We need the piece that joins a small robot hand to its arm. Datum: centre of the wrist face, z toward the fingers, y toward the palm.

- Arm: a 32 mm socket, 8.5 mm deep, with a flat at y -14. Five radial M4 screws at z 4.5 reach 6 mm in, at 45, 90, 135, 225 and 315° from x.
- Hand frame: sits at z 8.5 and has an 18 mm recess, 1.6 deep. Four M2 screws come down through it at (±4, 11.4) and (±4.7, -10.6), and reach 3.6 mm below that face.
- Circuit board: 19 mm across, 1 mm thick, inside the piece with its plug facing the arm. Two M1.6 x 3 screws hold it from below at (±7.3, 0).
- Two leads with plugs pass up the middle and need 10 mm.

The joint bends with 1.7 N m in any direction and must survive a 1 m drop. We build 2,000 a year.

Nearly every face is round about one axis, so the stub is turned from bar, then milled flat at the back and tapped. Stainless 303 cuts freely and gives lasting threads in small sizes.

A room 19.4 mm across and 7 deep takes the board and leaves 6 mm under it for the plug. Away from the flat the wall round it is 6.3 mm thick, which gives the M4 screws their 6 mm of thread.

Inside the spigot the floor is 3 mm thick. The spigot, 17.96 mm across and 1.5 high, centres the frame, so the M2 screws only clamp. Sideways bending loads them most, since the screws of a row are only 8 or 9.4 mm apart: at most 1.7 N m / 8 mm / 2 = 106 N each. Their holes are tapped 4.5 deep. The palm-side pair passes the middle M4 hole with 1 mm of metal between.

An 11 mm bore passes the leads and leaves 1 mm beside the board's screws.

The part in CadQuery (millimetres):

```python
"""Wrist stub."""

import cadquery as cq

PITCH = {1.6: 0.35, 2: 0.4, 2.5: 0.45, 3: 0.5, 4: 0.7}
STUB_D, STUB_H, STUB_FLAT = 32, 8.5, 14
WRIST_HOLE_Z, WRIST_HOLE_ANGLES = 4.5, (45, 90, 135, 225, 315)  # five M4 x 8 through the arm's flange
STUB_ROOM_D, STUB_ROOM_H = 19.4, 7
SPIGOT_D, SPIGOT_H, HARNESS_D = 18, 1.5, 11
FOOT_SCREW_D = 2
PALM_PAIR_X, BACK_PAIR_X = 4, 4.7  # they stand between the wrist holes; the two pairs differ, so the stub fits one way round
WRIST_BOARD_SCREW_X = 7.3
FOOT_R = 14.4
FOOT_FLAT = 13.6
FOOT_EAR_R = 1.5 * FOOT_SCREW_D
FOOT_SCREWS = [(way * x, y) for x, y in ((PALM_PAIR_X, FOOT_R - FOOT_EAR_R), (-BACK_PAIR_X, FOOT_EAR_R - FOOT_FLAT)) for way in (1, -1)]
FOOT_THREAD = (4.5, 5.4)


def spun(*corners):
    """A half section in (r, z), revolved about z."""
    return cq.Workplane("XZ").polyline(corners).close().revolve(360, (0, 0, 0), (0, 1, 0))


def blind(d, tapped, drilled):
    """A tapped hole below z = 0, with the drill's point."""
    core = (d - PITCH[d]) / 2
    return spun((0, 0), (d / 2, 0), (d / 2, -tapped), (core, -tapped), (core, -drilled), (0, -drilled - 0.6 * core))


r, spigot, top = STUB_D / 2, SPIGOT_D / 2 - 0.02, STUB_H + SPIGOT_H
stub = spun(
    (STUB_ROOM_D / 2 + 0.3, 0),
    (r - 0.4, 0),
    (r, 0.4),
    (r, STUB_H),
    (spigot, STUB_H),
    (spigot, top - 0.3),
    (spigot - 0.3, top),
    (HARNESS_D / 2, top),
    (HARNESS_D / 2, STUB_ROOM_H),
    (STUB_ROOM_D / 2, STUB_ROOM_H),
    (STUB_ROOM_D / 2, 0.3),
)
stub = stub.cut(cq.Workplane("XY").box(2 * r, r - STUB_FLAT, STUB_H, centered=False).translate((-r, -r, 0)))
wrist_hole = cq.Workplane("YZ", origin=(8, 0, WRIST_HOLE_Z)).circle(4 / 2).extrude(9)
for angle in WRIST_HOLE_ANGLES:
    stub = stub.cut(wrist_hole.rotate((0, 0, 0), (0, 0, 1), angle))
for x, y in FOOT_SCREWS:
    stub = stub.cut(blind(FOOT_SCREW_D, *FOOT_THREAD).translate((x, y, STUB_H)))
stub = stub.cut(
    cq.Workplane("XY", origin=(0, 0, STUB_ROOM_H))
    .pushPoints([(-WRIST_BOARD_SCREW_X, 0), (WRIST_BOARD_SCREW_X, 0)])
    .circle(1.6 / 2)
    .extrude(3)
)

result = stub
```
